The output of a rainproof servo must turn a user's horn with 2.63 N·m, 200,000 a year. Heights run up the axis from the underside of the lower bearing. Both bearings are 6 × 12 × 3 mm; the lower one's inner ring stands on a fixed post, while the upper one, from 9 to 12, has its outer ring fixed, and an O-ring seals the 6 mm shaft from 12 to 13.3. A 10-tooth pinion (module 0.5, shift +0.4), 10.5 mm away, drives it at 3.2:1 between 1.8 and 6.2, and above that pinion turns a 13.9 mm wheel on the same axis. A plastic coupler, 4.7 mm round and 4.1 over its flat, enters from below at 3.2 and needs 3 mm; the horn needs a 25-tooth spline, 5.9 mm across, up to 18.8, with an M3 thread.

The lower bearing's inner ring is fixed, so this piece must hold the outer ring. A 14 mm skirt under the wheel has an 11.99 mm seat, 0.01 tight, and a relief above it keeps the steel off the inner ring.

The wheel has 32 teeth and a 3.9 mm face. At 2.63 / 0.008 = 329 N the tooth roots see about 500 MPa, so the material is case-hardened steel. Metal injection moulding forms teeth, spline and coupler pocket together; the bearing seats are then ground and the whole piece nickel-plated against rain.

The collar is 6.7 mm across. It sets the upper inner ring's height with 0.1 mm of play and still clears the 13.9 mm wheel by 0.2. The journal is 5.99 mm, so the inner ring slides on.

The M3 thread is 5 mm deep. Beside it, torsion at the spline's root is about 100 MPa. A dot on the wheel marks the side of the coupler's flat.

The part in build123d (millimetres):

```python
"""Output gear."""

from collections import namedtuple
from math import acos, cos, degrees, radians, sin, tan
from build123d import *

LEAD_IN = 0.3
Gear = namedtuple("Gear", "module teeth shift z0 z1")
PRESSURE_ANGLE, BACKLASH, SHIFT, ROOT_FILLET = 20, 0.02, 0.4, 0.3  # the fillet in modules
OUTPUT_WHEEL = Gear(0.5, 32, -SHIFT, 30.3, 34.2)
END_PLAY = 0.1
SPLINE_D, SPLINE_ROOT_D, SPLINE_TEETH, SPLINE_LAND = 5.9, 5.3, 25, 0.16
SPLINE_Z0, SPLINE_Z1 = 42, 47.1
THREAD_D, THREAD_DEPTH, THREAD_SINK = 3, 5, 3.7
TAP_DRILL, TAP_DRILL_DEPTH = 2.5, 6.8
BEARING_BORE, BEARING_D, BEARING_W = 6, 12, 3  # MR126
SEAT_PRESS = 0.01
JOURNAL_PLAY = 0.01
COLLAR_D = 6.7
SKIRT_D = 14
RELIEF_D = 10.4
RELIEF_H = 0.2
UPPER_BEARING_Z, LOWER_BEARING_Z = 37.3, 28.3
COUPLER_D, COUPLER_FLAT, COUPLER_L = 4.7, 4.1, 3  # the flat lets the coupler in one way only
INDEX_R, INDEX_D, INDEX_DEPTH = 5.5, 1, 0.3  # dot on the output wheel, on the side of the flat
COUPLER_Z = LOWER_BEARING_Z + BEARING_W + RELIEF_H
UP = (Align.CENTER, Align.CENTER, Align.MIN)
DOWN = (Align.CENTER, Align.CENTER, Align.MAX)


def level(z):
    return Plane.XY.offset(z)


def polar(r, angle):
    return (r * cos(radians(angle)), r * sin(radians(angle)))


def pitch_d(gear):
    return gear.module * gear.teeth


def tip_d(gear):
    return gear.module * (gear.teeth + 2 + 2 * gear.shift)


def root_d(gear):
    return gear.module * (gear.teeth - 2.5 + 2 * gear.shift)


def half_pitch(gear):
    return 180 / gear.teeth


def half_tooth(gear, r):
    """Half the angle that an involute tooth takes up at radius r."""
    alpha = radians(PRESSURE_ANGLE)
    at_r = acos(min(pitch_d(gear) / 2 * cos(alpha) / r, 1))
    extra = (2 * gear.shift * gear.module * tan(alpha) - BACKLASH) / pitch_d(gear)
    return half_pitch(gear) / 2 + degrees(extra + tan(alpha) - alpha - tan(at_r) + at_r)


def gear_outline(gear):
    """Spur teeth with rounded roots, the first on +x."""
    root, tip, blend = root_d(gear) / 2, tip_d(gear) / 2, ROOT_FILLET * gear.module
    foot = max(root + blend, pitch_d(gear) / 2 * cos(radians(PRESSURE_ANGLE)))
    flank = [(r, half_tooth(gear, r)) for r in (foot, (foot + tip) / 2, tip)]
    step, low, high = 2 * half_pitch(gear), flank[0][1], flank[2][1]
    floor = low + degrees(blend / root)
    with BuildSketch(mode=Mode.PRIVATE) as outline:
        with BuildLine():
            for at in (k * step for k in range(gear.teeth)):
                for side in (-1, 1):
                    ThreePointArc(*[polar(r, at + side * half) for r, half in flank])
                    TangentArc(polar(root + blend, at + side * low), polar(root, at + side * floor), tangent=polar(-1, at + side * low))
                    if foot > root + blend:
                        Line(polar(root + blend, at + side * low), polar(foot, at + side * low))
                ThreePointArc(polar(tip, at - high), polar(tip, at), polar(tip, at + high))
                ThreePointArc(polar(root, at + floor), polar(root, at + step / 2), polar(root, at + step - floor))
        make_face()
    return outline.sketch


def flatted(d, across):
    """A round with one flat, on its -y side."""
    with BuildSketch(mode=Mode.PRIVATE) as outline:
        Circle(d / 2)
        with Locations((0, d / 2 - across)):
            Rectangle(2 * d, d, align=(Align.CENTER, Align.MAX), mode=Mode.SUBTRACT)
    return outline.sketch


def blind_hole(x, y, z, d, depth, flare=0.2):
    """A cored hole with a lead-in at its mouth; it runs down if depth is negative."""
    lead = LEAD_IN if depth > 0 else -LEAD_IN
    with BuildPart(mode=Mode.PRIVATE) as hole:
        with BuildSketch(Plane.XZ.shift_origin((x, 0, 0)).offset(-y)):
            Polygon((0, z), (d / 2 + flare, z), (d / 2, z + lead), (d / 2, z + depth), (0, z + depth), align=None)
        revolve(axis=Axis((x, y, 0), (0, 0, 1)))
    return hole.part


def spline_outline():
    step = 360 / SPLINE_TEETH
    land = degrees(SPLINE_LAND / SPLINE_D)
    tooth = [(SPLINE_D, -land), (SPLINE_D, land), (SPLINE_ROOT_D, step / 2 - land), (SPLINE_ROOT_D, step / 2 + land)]
    with BuildSketch(mode=Mode.PRIVATE) as outline:
        Polygon(*[polar(d / 2, k * step + a) for k in range(SPLINE_TEETH) for d, a in tooth], align=None)
    return outline.sketch


def output_body(stock=0):
    """The output gear without its thread, on z = 0; stock is left on the bearing seats."""
    z0 = LOWER_BEARING_Z
    with BuildPart() as gear:
        # Wheel with its index dot, skirt and collar
        with BuildSketch(level(OUTPUT_WHEEL.z0 - z0)):
            add(gear_outline(OUTPUT_WHEEL))
        extrude(amount=OUTPUT_WHEEL.z1 - OUTPUT_WHEEL.z0)
        with Locations((0, -INDEX_R, OUTPUT_WHEEL.z1 - z0)):
            Cylinder(INDEX_D / 2, INDEX_DEPTH, align=DOWN, mode=Mode.SUBTRACT)
        Cylinder(SKIRT_D / 2, OUTPUT_WHEEL.z0 - z0, align=UP)
        Cylinder(COLLAR_D / 2, UPPER_BEARING_Z - END_PLAY - z0, align=UP)
        Cylinder((BEARING_BORE - JOURNAL_PLAY) / 2 + stock, SPLINE_Z0 - z0, align=UP)
        chamfer(gear.edges().group_by(Axis.Z)[-1], LEAD_IN + stock)
        with BuildSketch(level(SPLINE_Z0 - LEAD_IN - z0)):
            add(spline_outline())
        extrude(amount=SPLINE_Z1 - SPLINE_Z0 + LEAD_IN)
        with BuildSketch(Plane.XZ):
            Polygon((SPLINE_D / 2 - 0.2, SPLINE_Z1 - z0), (SPLINE_D / 2 + 0.2, SPLINE_Z1 - z0 - 0.4), (SPLINE_D / 2 + 0.2, SPLINE_Z1 - z0), align=None)
        revolve(axis=Axis.Z, mode=Mode.SUBTRACT)
        # Seat of the lower bearing, relieved over its inner ring, and the coupler's pocket
        add(blind_hole(0, 0, 0, BEARING_D - SEAT_PRESS - 2 * stock, BEARING_W), mode=Mode.SUBTRACT)
        Cylinder(RELIEF_D / 2, COUPLER_Z - z0, align=UP, mode=Mode.SUBTRACT)
        extrude(flatted(COUPLER_D, COUPLER_FLAT), amount=COUPLER_Z + COUPLER_L - z0, mode=Mode.SUBTRACT)
    return gear.part


top = SPLINE_Z1 - LOWER_BEARING_Z
sink, point = (THREAD_SINK - THREAD_D) / 2, TAP_DRILL / 2 / tan(radians(59))
with BuildPart() as gear:
    add(output_body())
    with BuildSketch(Plane.XZ):
        Polygon((0, top), (THREAD_SINK / 2, top), (THREAD_D / 2, top - sink), (THREAD_D / 2, top - THREAD_DEPTH), (TAP_DRILL / 2, top - THREAD_DEPTH),
                (TAP_DRILL / 2, top - TAP_DRILL_DEPTH), (0, top - TAP_DRILL_DEPTH - point), align=None)
    revolve(axis=Axis.Z, mode=Mode.SUBTRACT)

result = gear.part
```
